- Four of these guide a lifting carriage on 25 mm hardened rods; 80 are needed a year.
- Each holds two ball bushes, 35 mm outside and 40 long, rated at 1,990 N, and above them a rod scraper, 35 outside and 4 high.
- It sits in a 42 mm bored hole in a 19 mm plate, with free depth below. Hole and rod centres may differ by 0.05 mm.
- The lowered carriage stops 8.6 mm above the plate.
- Neighbouring rods are 60 mm apart.
- An off-centre load puts 86 N m on the four together.
- Scale and dust fall from above. The bushes need regreasing through an M6 nipple from the side, below the plate.

The further apart the bushes, the less the tilting load presses on them. I set their centres 70 mm apart: 86 / 4 / 0.07 = 307 N each, well below 1,990. The 30 mm between them becomes a grease room, with an M6 thread at its middle for the nipple.

Hole and rod may be out of line, so a press fit would bend the rod's path. I turn the outside to 41.85 mm, which leaves 0.075 mm all round. The sleeve is bonded in while the rod holds it straight.

A collar 46 mm across and 5 high rests on the plate and houses the scraper. It stays 3.6 mm below the lowered carriage and 14 mm from its neighbour. The whole sleeve is 114 mm long.

Free-cutting steel turns cleanly, and the 35 mm bore is ground through in one holding so that both bushes share one axis.

The part in OpenSCAD (millimetres):

```openscad
// Guide sleeve. Holds two ball bushes, with a grease room between them.

$fn = 96;

BALL_BUSH_D = 35;
BALL_BUSH_L = 40;
SLEEVE_D = 42;
SLEEVE_L = 109;
SLEEVE_COLLAR = [46, 5];
BOND_GAP = 0.15;  // the sleeves find their line on the rods while their bond sets
SCRAPER_H = 4;

// A half section of [diameter, z] corners, revolved about z.
module turned(points) {
    rotate_extrude()
        polygon([for (p = points) [p[0] / 2, p[1]]]);
}

// A bore with its lead-ins, from the top down.
function bore(d, low, high, lead = 1) = [
    [d + 2 * lead, high],
    [d, high - lead],
    [d, low + lead],
    [d + 2 * lead, low]
];

SLEEVE_PROFILE = [
    [SLEEVE_D - BOND_GAP - 2, -SLEEVE_L],
    [SLEEVE_D - BOND_GAP, 1 - SLEEVE_L],
    [SLEEVE_D - BOND_GAP, 0],
    [SLEEVE_COLLAR[0], 0],
    SLEEVE_COLLAR
];
BALL_BUSH_ZS = [SLEEVE_COLLAR[1] - SCRAPER_H - BALL_BUSH_L, -SLEEVE_L];
NIPPLE = [0, (BOND_GAP - SLEEVE_D) / 2, (BALL_BUSH_ZS[0] + BALL_BUSH_ZS[1] + BALL_BUSH_L) / 2];

difference() {
    turned(concat(SLEEVE_PROFILE, bore(BALL_BUSH_D, -SLEEVE_L, SLEEVE_COLLAR[1], 0.5)));
    translate(NIPPLE)
        rotate([90, 0, 0])
            cylinder(h = SLEEVE_D / 2, r = 6 / 2, center = true);  // M6
}
```
